Design the pivot on which one folding blade of a drone's propeller swings a quarter turn each way. From the hub's underside, which lies flat on the motor, the stack is: a 7 mm hub with a reamed 8 mm hole and an 11 mm recess 1.5 mm deep below it; a 1 mm washer; the blade's root, 8.8 mm thick with an 8.1 mm hole; another 1 mm washer; and from 18 to 22 mm an upper plate, also reamed 8 mm, with a 13 mm recess 1.4 mm deep in its underside for an O-ring. A flanged M5 x 8 screw must hold that plate down at the pivot. At 4,200 rpm the 65 g blade, its mass centred about 180 mm out, pulls sideways with 2.3 kN. The plate comes off when blades are changed. It gets wet with pesticide; 800 a year.

The blade's pull must go through a plain shank held at both ends, never through a thread in bending. I turn the pin from 303 stainless, which resists the wet and machines freely, and cut journal, press seat and thread in one chucking.

A 10.5 mm head lies in the hub's recess, flush with its underside. The seat above it is 8.03 mm, a 0.03 mm press in the hub. From there up the journal is 7.96 mm, so blade and upper plate slip on and off.

An M5 thread runs 12 mm down from the top, and its core hole goes right through. That makes the pin a tube, so I check it there: 2.3 kN over two sections of about 30 mm² is 38 MPa in shear. Bending between hub and plate adds about 110 MPa, still well under the steel's yield.

The pin ends at 21.9 mm, 0.1 mm below the plate's face, so that the screw's flange bears on the plate round it. A pin flush with the plate at 22 mm would have nothing in hand: if it came out even 0.05 mm over, the flange would seat on the pin and leave the plate loose beneath it. The stack has 0.2 mm of play under the plate, so the blade still swings freely if the screw draws the plate down by that 0.1 mm.

CAD program (build123d, mm):

```python
"""Blade pin."""

from build123d import *

PITCH = {3: 0.5, 4: 0.7, 5: 0.8, 6: 1}
LEAD_IN = 0.5
BELL_TOP_Z = 35
HUB_T = 7
HUB_PLATE_T = 4
BLADE_ROOT_T = 8.8
BLADE_WASHER = (22, 1)
BLADE_PIN_D, BLADE_PIN_HEAD, BLADE_PIN_PRESS, BLADE_PIN_PLAY, BLADE_PIN_THREAD_L = 8, (11, 1.5), 0.03, 0.04, 12  # the pin stands in reamed holes of hub and plate
BLADE_PLAY = 0.2
BLADE_PIN_SHORT = 0.1  # the pin ends so far below the plate's face, so that the screw's flange bears on the plate
BLADE_Z = BELL_TOP_Z + HUB_T + BLADE_WASHER[1] + BLADE_ROOT_T / 2
HUB_PLATE_Z = BLADE_Z + BLADE_ROOT_T / 2 + BLADE_WASHER[1] + BLADE_PLAY
UP = (Align.CENTER, Align.CENTER, Align.MIN)
BLADE_PIN_L = HUB_PLATE_Z + HUB_PLATE_T - BELL_TOP_Z - BLADE_PIN_SHORT
BLADE_PIN_OUTSIDE = [(BLADE_PIN_D / 2 - LEAD_IN, BLADE_PIN_L), ((BLADE_PIN_D - BLADE_PIN_PLAY) / 2, BLADE_PIN_L - LEAD_IN), ((BLADE_PIN_D - BLADE_PIN_PLAY) / 2, HUB_T), ((BLADE_PIN_D + BLADE_PIN_PRESS) / 2, HUB_T - LEAD_IN),
                     ((BLADE_PIN_D + BLADE_PIN_PRESS) / 2, BLADE_PIN_HEAD[1]), (BLADE_PIN_HEAD[0] / 2 - LEAD_IN / 2, BLADE_PIN_HEAD[1]), (BLADE_PIN_HEAD[0] / 2 - LEAD_IN / 2, 0)]
DOWNWARD = (0, 0, -1)


def facing(at, way):
    """A place at that point whose z points that way."""
    return Plane(tuple(Vector(at)), z_dir=tuple(Vector(way))).location


def rod(at, way, d, length, mode=Mode.ADD):
    with Locations(facing(at, way)):
        Cylinder(d / 2, length, align=UP, mode=mode)


def bore(at, way, d, depth):
    rod(at, way, d, depth, Mode.SUBTRACT)


def half_section(points, axis="Z"):
    """The face that a turned piece is revolved from."""
    with BuildSketch(Plane.XZ) as section:
        Polygon(*(p if axis == "Z" else p[::-1] for p in points), align=None)
    return section.sketch


with BuildPart() as pin:
    revolve(half_section([(0, BLADE_PIN_L), *BLADE_PIN_OUTSIDE, (0, 0)]), Axis.Z)
    bore((0, 0, BLADE_PIN_L), DOWNWARD, 5, BLADE_PIN_THREAD_L)
    bore((0, 0, BLADE_PIN_L), DOWNWARD, 5 - PITCH[5], BLADE_PIN_L)

result = pin.part
```
